- Six of these carry the upper deck of a delivery robot, with everything on it, above the base plate.
- Datum: top face of the base plate.
- The deck's underside lies 144 mm up.
- Below: an M6 x 16 screw comes up through the 4 mm plate.
- Above: an M6 stud reaches 12 mm down into the post and holds deck and next post.
- The front two pass through 19 mm holes in a thin sheet. They stand in a lidar's view, 153 mm from its axis, and each may hide at most 8 degrees.
- Load: up to 500 N along the post, including a push at the robot's top.
- Dry, indoors.
- 1,800 a year.

Strength hardly matters here: 500 N on the 141 mm² left around the thread is under 4 MPa. The lidar's view and quick assembly set the shape.

Hexagon bar, 14 mm across flats, is 16.2 mm over its corners. At 153 mm that hides 6 degrees, and it passes the 19 mm holes. The flats take a spanner, so the post can be held while screw and stud are tightened.

The bar is cut and faced to 144 mm. All six must be equal, or the deck is pulled out of flat when it is screwed down. Both ends have the same M6 thread, 16 mm deep in a 20 mm hole. The screw and the stud each engage about 12 mm, two diameters, and the post cannot be fitted the wrong way up. Free-cutting steel suits the drilling and tapping, and zinc protects it.

CAD program (build123d, mm):

```python
"""Lower post."""

from build123d import *

PLATE = 4
RING_Z = 272
CHASSIS_Z = 124
CHASSIS_TOP = CHASSIS_Z + PLATE
POST_AF = 14
POST_THREAD = 16
LOWER_POST = RING_Z - CHASSIS_TOP
UP = (0, 0, 1)
DOWN = (0, 0, -1)


def facing(point, way):
    """A place whose z axis points the given way."""
    return Plane(origin=point, z_dir=way).location


length = LOWER_POST

with BuildPart() as bar:
    with BuildSketch():
        RegularPolygon(POST_AF / 2, 6, major_radius=False)
    extrude(amount=length)
    with Locations(facing((0, 0, length), UP), facing((0, 0, 0), DOWN)):
        Hole(6 / 2, POST_THREAD)
        Hole(5 / 2, POST_THREAD + 4)

result = bar.part
```
